On the side of a toy robot's domed body, a visible plate covers the place where a hollow arm link enters. It lies in an oval recess about 36 mm wide and 40 mm high, 1 mm deep, that follows the dome's curve. The link's end is an oval of 23 x 18.4 mm, leaning 20 deg from upright and centred 1 mm above the recess's middle; from it a tongue 9 mm wide and 3.6 mm thick, centred 3.3 mm above the middle, runs level into the body through an opening about 2 mm larger all round than the link. A child may pull the arm upward with 70 N, and the link's end must bear on something firm; 20,000 plates are needed a year.

The plate has to look clean and also give the link a seat. It is injection moulded in ABS, about 1.5 mm thick, and stands 0.6 mm proud of the dome, so its edge reads as intended even if the curves differ slightly. There is 0.2 mm of room round it in the recess.

Behind the face a socket reaches through the dome's opening. The link enters it by 3 mm with 0.2 mm of clearance and lands on a floor 1.5 mm thick. Once the link is fixed, it traps the plate in the recess, so the plate needs no screw or clip of its own. The socket's mouth flares outward to the show face.

A slot of 9.6 x 4 mm in the floor passes the tongue. The plastic enters through the back of the socket, where a 2 mm thick stub of the sprue can stay, hidden inside the dome. The front carries no gate mark.

CAD program (FreeCAD, mm):

```python
"""Flank plate. The origin is on the ground under the robot's middle; x points out through the plate and z up.
The middle of the recess is at about x 73, y 1, z 69.2."""

import math
import FreeCAD as App
import Part
from FreeCAD import Vector

DRAFT = 1.0
PLAY = 0.1
HALF_WIDTH, FRONT, REAR = 78, -73.5, 75.5
FLOOR_Z, WAIST_Z, CROWN_Z, CROWN_Y = 7, 43, 128, -9
FLOOR_HALF_WIDTH, FLOOR_FRONT, FLOOR_REAR = 58, -48, 60
PLAN_POWER, FLOOR_POWER, TUB_POWER, CROWN_POWER = 2.12, 2.5, 2.25, 2.15  # 2 is an ellipse, more is fuller
SIDE_POWER, FRONT_POWER, REAR_POWER = 1.7, 1.42, 1.25
BARREL_X = 92
ARM_Y = 1
CAP_Z = 96.8
LINK_ROWS = [  # upper edge (x, z), lower edge (x, z), half depth, fullness
    ((BARREL_X - 8.8, CAP_Z), (BARREL_X + 8.8, CAP_Z), 8.8, 2.0),
    ((83.6, 92), (100.2, 89), 8.4, 2.3),
    ((81.4, 87.6), (95.6, 80.6), 8.1, 2.6),
    ((77.3, 84.2), (88.8, 74), 8.3, 2.7),
    ((73, 82), (82.6, 67.6), 8.7, 2.6),
    ((69.2, 81), (77.2, 59.5), 9.2, 2.4),
]
SOCKET_DEPTH = 3
TONGUE_X, TONGUE_Z, TONGUE_THICK, TONGUE_HALF = 57, 72.5, 3.6, 4.5
PLATE_HALF, PLATE_BOTTOM, PLATE_TOP, PLATE_POWERS, PLATE_TAPER, PLATE_PROUD, PLATE_SUNK = 18, 49.4, 89, (2.2, 2.8), 0.1, 0.6, 1.0
PLATE_SPRUE, PLATE_SPRUE_D = Vector(62.4, ARM_Y, 78), 2  # the stub of the sprue stands free behind the socket, inside the dome
LEFT = Vector(1, 0, 0)


def rise(length, angle=DRAFT):
    return length * math.tan(math.radians(angle))


def oval(powers, count=28):
    """Points round a unit superellipse, from the top; one power for its upper and one for its lower half."""
    points = []
    for k in range(count):
        u, v = -math.sin(k * math.tau / count), math.cos(k * math.tau / count)
        power = powers[v < 0]
        radius = (abs(u) ** power + abs(v) ** power) ** (-1 / power)
        points.append((u * radius, v * radius))
    return points


def loop(points):
    curve = Part.BSplineCurve()
    curve.interpolate(Points=points, PeriodicFlag=True, Parameters=[float(k) for k in range(len(points) + 1)])
    return Part.Wire([curve.toShape()])


def plan(z, inset):
    """The body's section at height z, inset from its outside: half width, front, rear and fullness."""
    half, front, rear = HALF_WIDTH - inset, FRONT + inset, REAR - inset
    if z >= WAIST_Z:
        t = (z - WAIST_Z) / (CROWN_Z - inset - WAIST_Z)
        side, fore, aft = ((1 - t**power) ** (1 / CROWN_POWER) for power in (SIDE_POWER, FRONT_POWER, REAR_POWER))
        return half * side, CROWN_Y + (front - CROWN_Y) * fore, CROWN_Y + (rear - CROWN_Y) * aft, PLAN_POWER
    t = min((WAIST_Z - z) / (WAIST_Z - FLOOR_Z - inset), 1)
    full = math.sqrt(1 - t**TUB_POWER)
    sizes = [low + (high - low) * full for low, high in ((FLOOR_HALF_WIDTH, half), (FLOOR_FRONT, front), (FLOOR_REAR, rear))]
    return *sizes, PLAN_POWER + (FLOOR_POWER - PLAN_POWER) * t * t


def section(z, half, front, rear, power):
    return loop([Vector(half * u, (front + rear + (rear - front) * v) / 2, z) for u, v in oval((power, power))])


def skin(inset=0.0):
    """The robot's whole body as one solid, whose curve the plate follows."""
    tub = [WAIST_Z - (WAIST_Z - FLOOR_Z - inset) * math.cos(math.radians(angle)) for angle in (0, *range(14, 90, 13))]
    dome = [WAIST_Z + (CROWN_Z - inset - WAIST_Z) * math.sin(math.radians(5.5 * k)) for k in range(17)]
    return Part.makeLoft([section(z, *plan(z, inset)) for z in tub + dome], True, False, False, 8)


def plate_outline(grow):
    """The flank plate's outline, drawn through the dome's left wall; it widens outward by its draft."""
    middle, half = (PLATE_TOP + PLATE_BOTTOM) / 2, (PLATE_TOP - PLATE_BOTTOM) / 2
    ends = []
    for x, more in ((50, grow - 0.3), (90, grow + 0.3)):
        ends.append(loop([Vector(x, ARM_Y + (PLATE_HALF + more) * u * (1 - PLATE_TAPER * v), middle + (half + more) * v) for u, v in oval(PLATE_POWERS)]))
    return Part.makeLoft(ends, True)


def link_section(row, grow=0.0, shift=0.0):
    (x0, z0), (x1, z1), depth, power = row
    middle, across = Vector((x0 + x1) / 2 + shift, ARM_Y, (z0 + z1) / 2), Vector((x0 - x1) / 2, 0, (z0 - z1) / 2)
    across = across * ((across.Length + grow) / across.Length)
    return loop([middle + Vector(0, (depth + grow) * u, 0) + across * v for u, v in oval((power, power), 20)])


def link_root(*steps):
    """The link's last section drawn along x, through steps of (grow, shift)."""
    return Part.makeLoft([link_section(LINK_ROWS[-1], *step) for step in steps], True, True)


plate = plate_outline(0).common(skin(-PLATE_PROUD))
plate = plate.cut(skin(PLATE_SUNK - PLAY / 2))
plate = plate.fuse(link_root((1.8, -SOCKET_DEPTH - 1.5), (1.9, 3)).common(skin()))
plate = plate.fuse(Part.makeCone(PLATE_SPRUE_D / 2, PLATE_SPRUE_D / 2 + rise(4), 4, PLATE_SPRUE, LEFT))
plate = plate.cut(link_root((0.2, -SOCKET_DEPTH), (0.35, -1), (3.2, 2.2)))

slot_width, slot_height = 2 * TONGUE_HALF + 0.6, TONGUE_THICK + 0.4
plate = plate.cut(Part.makeBox(20, slot_width, slot_height, Vector(TONGUE_X, ARM_Y - slot_width / 2, TONGUE_Z - slot_height / 2)))

result = plate
Part.show(result)
```
